The box shields a cleaning robot's electronics from splashes through the rear grille. In mm: x rearward from two M4 shelf screws, y from the centre line (left negative), z above the shelf.

- Shelf screws at y -165 and -40. The top frame's underside is at z 396, with M4 screws at x 40, same y, and 11 mm nuts hanging down at x 70, y -180 and -60.
- Facing rearward: boards 150 x 120 and 150 x 90 at y -134, z 87 and 224, on six standoffs each, in two rows of three, 5 in from the edges; converter and safety unit at y -28, z 87 and 221, each on two M4 screws one above the other, 90 and 110 apart. The deepest reaches 60.
- Cables rise through the shelf at x 32 to 84, y -204 to -6, arrive from the front at z 329, and from the right.
- A gasketed flat cover closes the rear; the grille is at x 104.
- A 20 mm post stands at x 59, y -235.
- Water that gets in must drain. 200 a year.

Boards and units all face rearward, so one back wall carries them, and every fixing hole is cut in it while flat. The box is a single blank of 2 mm aluminium, laser cut, folded and powder coated. The roof is folded last, between the sides.

It is 227 mm wide and 72 mm deep, which clears the 60 mm unit and spans the cable opening in the shelf. The left wall stays 9 mm from the post. A foot 26 mm long points forward to the shelf's screws, and the roof is fastened to the frame, so the tall wall is held at both ends.

The sides end in rims 16 mm wide and the roof in a lip. Together they give the cover's gasket a flat seat on three sides. The bottom stays open: cables rise through it and water runs out.

A slot 30 mm high in the back wall admits the cables from the front, and two 30 mm holes those from the right. Two 12 mm holes in the roof clear the frame's nuts.

CAD program (FreeCAD, mm):

```python
"""Electronics box. Its rims and the lip of its roof take the cover's gasket. The cables come from underneath, from the front, and through two grommets.
Here x runs rearward from the robot's front and z up from the floor: the shelf screws lie at x 776, and the shelf's top at z 391."""

import FreeCAD as App
import Part
from FreeCAD import Vector
import math

SIDES = (-1, 1)
REAR = Vector(1, 0, 0)
UP = Vector(0, 0, 1)
CLEAR = {3: 3.4, 4: 4.5, 5: 5.5, 6: 6.6, 8: 9, 10: 11}  # clearance holes, ISO 273
CLINCH_HOLE = {4: 5.4, 5: 6.4, 6: 8.7}
STANDOFF_HOLE = 4.2
LENGTH = 880
SKIN = 2
PLATE = 3
SHELF_Z = 391
ROOF_Z = 790
BOX_X, BOX_Y, BOX_TOP, BOX_DEPTH, BOX_FOOT, BOX_RIM = 790, (-216, 11), ROOF_Z - PLATE, 72, 26, 16
COVER_T, COVER_GAP, COVER_SCREW_Z, BOX_GROMMET_X, BOX_GROMMET_Z = 1.5, 2, (435, 585, 735), 838, (432, 690)
BOARD_T, BOARD_STANDOFF, BOARD_INSET = 1.6, 10, 5
BOARDS = {"Power board": ((-134, 478), (150, 120)), "Control board": ((-134, 615), (150, 90))}  # middle (y, z), size
BOX_WAY_Y = (-204, -6)
BOX_WAY_Z = 720
BOX_WAY_H = 30
WAY_ROUND = 10

EAR_T = 3
UNITS = {"Converter": ((-28, 478), 90), "Safety relay": ((-28, 612), 110)}  # middle (y, z), pitch of the screws along z

UNIT_SCREWS = [Vector(BOX_X + SKIN + EAR_T, y, z + s * pitch / 2) for (y, z), pitch in UNITS.values() for s in SIDES]
HANDLE_SCREWS = [Vector(LENGTH - 34, y, ROOF_Z + PLATE) for y in (-180, -60, 60, 180)]
BOX_SCREWS = [Vector(BOX_X - 14, y, SHELF_Z + SKIN) for y in (-165, -40)]
BOX_ROOF_SCREWS = [Vector(BOX_X + 26, y, ROOF_Z) for y in (-165, -40)]
COVER_X, COVER_Y = BOX_X + BOX_DEPTH + COVER_GAP, (BOX_Y[0] - BOX_RIM, BOX_Y[1] + BOX_RIM)
COVER_SCREWS = [Vector(COVER_X + COVER_T, y + s * BOX_RIM / 2, z) for s, y in zip(SIDES, BOX_Y) for z in COVER_SCREW_Z]
BOX_GROMMETS = [Vector(BOX_GROMMET_X, BOX_Y[1], z) for z in BOX_GROMMET_Z]
BOARD_SCREWS = [
    Vector(BOX_X + BOARD_STANDOFF + BOARD_T, y + i * (size[0] / 2 - BOARD_INSET), z + j * (size[1] / 2 - BOARD_INSET))
    for (y, z), size in BOARDS.values()
    for i in (-1, 0, 1)
    for j in SIDES
]
GROMMET = 30


def outline(points):
    """A face in XY with square corners; the third number in a point rounds that corner."""
    corners = []
    for i, (x, y, r) in enumerate(points):
        p = Vector(x, y, 0)
        a = (Vector(*points[i - 1][:2], 0) - p).normalize()
        b = (Vector(*points[(i + 1) % len(points)][:2], 0) - p).normalize()
        corners.append((p + a * r, p + (a + b) * (r * (1 - math.sqrt(0.5))), p + b * r, r))
    edges = []
    for i, (start, middle, end, r) in enumerate(corners):
        if r:
            edges.append(Part.Arc(start, middle, end).toShape())
        edges.append(Part.makeLine(end, corners[(i + 1) % len(corners)][0]))
    return Part.Face(Part.Wire(edges))


def folded(points, t):
    """Section of a sheet folded along points, with its thickness to their left; the inside radius is t."""
    points = [Vector(*p, 0) for p in points]
    ways = [(b - a).normalize() for a, b in zip(points, points[1:])]
    near, far = [], []
    for p, a, b in zip(points, [ways[0], *ways], [*ways, ways[-1]]):
        q = p + Vector(-a.y - b.y, a.x + b.x, 0) * (t / (1 + a.dot(b)))
        turn = a.cross(b).z
        radii = (0, 0) if abs(turn) < 1e-6 else (2 * t, t) if turn > 0 else (t, 2 * t)
        near.append((p.x, p.y, radii[0]))
        far.append((q.x, q.y, radii[1]))
    return outline(near + far[::-1])


def holes(points, way, d, depth):
    """Cylinders that start at points and go down against way."""
    return [Part.makeCylinder(d / 2, depth, p, way * -1) for p in points]


back, rear, roof, (left, right) = BOX_X + SKIN, BOX_X + BOX_DEPTH - SKIN, BOX_TOP - SKIN, BOX_Y

walls = folded([(rear, COVER_Y[1]), (rear, right), (BOX_X, right), (BOX_X, left), (rear, left), (rear, COVER_Y[0])], SKIN)
walls.translate(Vector(0, 0, SHELF_Z + 1))
walls = walls.extrude(Vector(0, 0, BOX_TOP - SHELF_Z - 2))
for z in (SHELF_Z, BOX_TOP):  # corner reliefs
    walls = walls.cut(Part.makeBox(6 * SKIN, COVER_Y[1] - COVER_Y[0], 6 * SKIN, Vector(BOX_X - 3 * SKIN, COVER_Y[0], z - 3 * SKIN)))

spine = folded([(BOX_X - BOX_FOOT, SHELF_Z), (back, SHELF_Z), (back, roof), (rear, roof), (rear, BOX_TOP - BOX_RIM - SKIN)], SKIN)
spine.Placement = App.Placement(Vector(0, left + 3 * SKIN, 0), App.Rotation(Vector(1, 0, 0), 90))  # drawn in (x, z)
spine = spine.extrude(Vector(0, right - left - 6 * SKIN, 0))

low, high = BOX_WAY_Z - BOX_WAY_H / 2, BOX_WAY_Z + BOX_WAY_H / 2
cable_way = outline([(y, z, WAY_ROUND) for y, z in ((BOX_WAY_Y[0], low), (BOX_WAY_Y[1], low), (BOX_WAY_Y[1], high), (BOX_WAY_Y[0], high))])
cable_way.Placement = App.Placement(Vector(BOX_X - 5, 0, 0), App.Rotation(Vector(1, 1, 1), 120))  # drawn in (y, z)
cable_way = cable_way.extrude(Vector(10, 0, 0))

cuts = holes(BOX_SCREWS, UP, CLEAR[4], 5)
cuts += holes(BOX_ROOF_SCREWS, UP, CLINCH_HOLE[4], 8)
cuts += holes(COVER_SCREWS + UNIT_SCREWS, REAR, CLINCH_HOLE[4], 8)
cuts += holes(BOARD_SCREWS, REAR, STANDOFF_HOLE, 15)
cuts += holes(BOX_GROMMETS, Vector(0, 1, 0), GROMMET, 5)
cuts += holes([p for p in HANDLE_SCREWS if left < p.y < right], UP, 12, 10)  # room for the nuts under the top frame
cuts.append(cable_way)

result = walls.fuse(spine).removeSplitter().cut(cuts).removeSplitter()
Part.show(result)
```
